- Keeps a battery pack from creeping backward out of its place under a quadcopter, yet lets it be loaded from that end.
- Datum: top of the carrier plate z = 0; pack's end face y = 0, y away from the pack.
- Pack: 21 mm high, resting at z = 1, edges rounded by 3 mm. Two straps also hold it.
- While being loaded, the pack slides over this stop and under a fixed part at z = 28.5.
- Plate: 1.21 mm thick and 20 mm wide here, with slots along y at x = ±5.5, centred at y = 4.5, 3.4 mm wide, for 8 mm of adjustment; M3 x 5 mm screws from below.
- Push from the pack in a collision: up to 22 N.
- Made 200 times a year.

Height is the whole problem. The pack takes 21 of the 28.5 mm, so the stop must stay under 7.5 mm. Its end is flat only above z = 4, so the stop must be higher than that. I make it 5 mm, which leaves 2.5 mm for sliding the pack in.

It is a plain printed PA12 block, 20 x 9 mm, with 1 mm corner radii. The two 4 mm holes go right through, because a 4 mm long M3 insert leaves no useful floor. The screws end 1.2 mm below the top, so nothing scratches the pack as it passes.

Only 1 mm of the pack's flat end bears on the block. In a hard knock the straps have to keep the pack from climbing over it, which needs a test.

The part in build123d (millimetres):

```python
"""Rear battery stop."""

from build123d import *

STOP_W = 20
STOP_L = 9
STOP_FOOT_H = 6.5
STOP_WALL = 2.5
STOP_SCREW_X = 5.5
REAR_STOP_H = 5  # only a low foot: the pack goes in over it and under the fixed part at z = 28.5
INSERT_D = 4
INSERT_HOLE_L = 5.5
UP = (Align.CENTER, Align.CENTER, Align.MIN)
height = REAR_STOP_H

with BuildPart() as stop:
    with BuildSketch():
        RectangleRounded(STOP_W, STOP_L, 1, align=(Align.CENTER, Align.MIN))
    extrude(amount=min(height, STOP_FOOT_H))
    if height > STOP_FOOT_H:
        with BuildSketch():
            RectangleRounded(STOP_W, STOP_WALL, 1, align=(Align.CENTER, Align.MIN))
        extrude(amount=height)
        with BuildSketch(Plane.YZ):
            Polygon((STOP_WALL, STOP_FOOT_H), (STOP_L, STOP_FOOT_H), (STOP_WALL, height), align=None)
        extrude(amount=STOP_WALL / 2, both=True)
    with Locations((-STOP_SCREW_X, STOP_L / 2), (STOP_SCREW_X, STOP_L / 2)):
        Cylinder(INSERT_D / 2, INSERT_HOLE_L, align=UP, mode=Mode.SUBTRACT)

result = stop.part
```
